This piece is the root of a robot's forearm, and it sweeps sideways about an upright 20 mm pin. The pin's axis is the datum. A fork holds the pin above and below, with 50 mm between its plates; in each plate sits a polymer bush whose 2.5 mm flange faces you and takes the thrust. The pin must turn with your part, and has an M6 thread across it at mid-height. A cross bar's face lies 45 mm behind the axis. In front, a round stainless flange of 96 mm diameter is to be fixed with its back 95 mm from the axis. When a cow kicks the arm, the flange end sees up to about 830 N m of bending and 4,500 N of shear, up and down. Sweep is -38° to 35°. Wet barn. 1,000 a year.

Between the bush flanges there is 45 mm. I make the hub 44.5 high, which leaves half a millimetre of play in all. A solid block of 304 stainless flat bar, 50 mm wide, is the simplest thing that fills this space, and it can be welded to the flange. At its front end 830 N m gives 830,000 / 16,500 = 50 N/mm², so nothing needs adding.

The bar is milled, and the 20 mm hole is reamed so that the pin sits closely. The back is a half round of 25 mm radius about the pin, so it keeps 20 mm off the cross bar at every angle. A 6.6 mm hole from one side lets an M6 screw into the pin's thread and locks the two together. The half round begins at the middle of this hole, so on the bare side half of the screw's 10 mm head would have no seat: the side falls away by 0.5 mm under its edge, and tightening would bend the screw. The hole therefore has a spot face of 12 mm diameter. At the rim of that circle the side has fallen by 0.73 mm, so the spot face is 0.8 mm deep and the whole head sits flat.

CAD program (build123d, mm):

```python
"""Forearm hub."""

import math
from build123d import *

MIDDLE = [(0, 0)]


def level(z):
    """Sketch in x, y; grows upward."""
    return Plane.XY.offset(z)


def across(x):
    """Sketch in y, z; grows toward +x."""
    return Plane.YZ.offset(x)


CLEAR = {3: 3.4, 4: 4.5, 5: 5.5, 6: 6.6, 8: 9, 12: 13}
PIN_D = 20
THRUST = 2.75
BAR = 50
HUB_H, HUB_W, HUB_L = BAR - 2 * THRUST, 50, 95
SPOT_D, SPOT_DEPTH = 12, 0.8  # seats the locking screw's head where the half round begins


def outline(points, closed=True):
    """A wire through points; a corner given as (u, v, radius) is rounded."""
    return rounded([Vector(p[0], p[1]) for p in points], [p[2] if len(p) > 2 else 0 for p in points], closed)


def rounded(corners, radii, closed):
    stops = []
    for k, (corner, radius) in enumerate(zip(corners, radii)):
        if not radius:
            stops.append((corner, None, corner))
            continue
        back, on = (corners[k - 1] - corner).normalized(), (corners[(k + 1) % len(corners)] - corner).normalized()
        half = math.acos(back.dot(on)) / 2
        reach, crown = radius / math.tan(half), radius / math.sin(half) - radius
        stops.append((corner + back * reach, corner + (back + on).normalized() * crown, corner + on * reach))
    edges = []
    for k, (first, crown, last) in enumerate(stops):
        if crown is not None:
            edges.append(Edge.make_three_point_arc(first, crown, last))
        following = stops[(k + 1) % len(stops)][0]
        if (closed or k + 1 < len(stops)) and (following - last).length > 1e-6:
            edges.append(Edge.make_line(last, following))
    return Wire(edges)


def plate(plane, points, thickness, mode=Mode.ADD):
    """An outline on a plane, extruded along its normal."""
    with BuildSketch(plane) as sketch:
        add(Face(outline(points)))
    extrude(sketch.sketch, amount=abs(thickness), dir=plane.z_dir * math.copysign(1, thickness), mode=mode)


def bosses(plane, spots, d, height, mode=Mode.ADD):
    with BuildSketch(plane) as sketch:
        with Locations(*spots):
            Circle(d / 2)
    extrude(sketch.sketch, amount=height, mode=mode)


def holes(plane, spots, d, depth):
    bosses(plane, spots, d, depth, Mode.SUBTRACT)


with BuildPart() as piece:
    r = HUB_W / 2
    plate(level(-HUB_H / 2), [(-r, -r, r), (r, -r, r), (r, HUB_L), (-r, HUB_L)], HUB_H)
    holes(level(-HUB_H / 2), MIDDLE, PIN_D, HUB_H)
    holes(across(0), MIDDLE, CLEAR[6], HUB_W)
    holes(across(r - SPOT_DEPTH), MIDDLE, SPOT_D, HUB_W)

result = piece.part
```
